- Tread of a small one-way wheel under a walking toy's foot. The wheel locks while the foot pushes and rolls while it is brought forward.
- It sits on a plastic hub, 4.0 mm across and 4 mm wide. On one side of the seat is a ratchet 5.2 mm across; on the other the hub tapers to 3.4 mm.
- The wheel's axis runs 3 mm above the table. The foot's lowest point is 0.5 mm above it, and the edge of the wheel's window is 3.4 mm in front of the axis.
- A standing foot has two wheels, carries about 0.5 N and must hold 0.3 N without slipping.
- Smooth, dry tables indoors. It must not creep round on the hub.
- 80,000 needed each year.

Holding 0.3 N under a load of 0.5 N takes a friction of 0.6. Hard plastic on a polished table would slip, so the tread is natural rubber, pressed and cured in a shut mould.

The outside is 6 mm across when fitted, which follows from the axis height. That leaves at least 0.4 mm to the edge of the window. The width of 4 mm fills the seat, so the ratchet stops it from moving to one side.

The bore is moulded at 3.6 mm and stretched over the 4.0 mm hub, by 0.4 / 3.6 = 11%. This grip keeps the tyre from creeping and needs no glue. It goes on over the tapered end, where the hub is narrower than the bore.

The model shows the tyre as moulded, with an outside of √(6² − 4² + 3.6²) = 5.7 mm. Rubber keeps its volume when stretched, so a tyre moulded 6 mm across would measure about √(6² − 3.6² + 4²) = 6.2 mm on the hub. That would lift the axis by 0.1 mm and could leave only 0.3 mm to the window.

Both tread edges have a radius of 0.5 mm, so that the wheel does not catch on a joint in the table.

The model, in CadQuery:

```python
"""Tyre."""

import cadquery as cq

TYRE_D = 5.7  # as moulded; 6 when stretched on the hub
TYRE_W = 4
TYRE_BORE = 3.6  # as moulded; 4 when stretched on the hub

result = (
    cq.Workplane("XY")
    .circle(TYRE_D / 2)
    .circle(TYRE_BORE / 2)
    .extrude(TYRE_W / 2, both=True)
    .edges(cq.selectors.RadiusNthSelector(-1))
    .fillet(0.5)
)
```
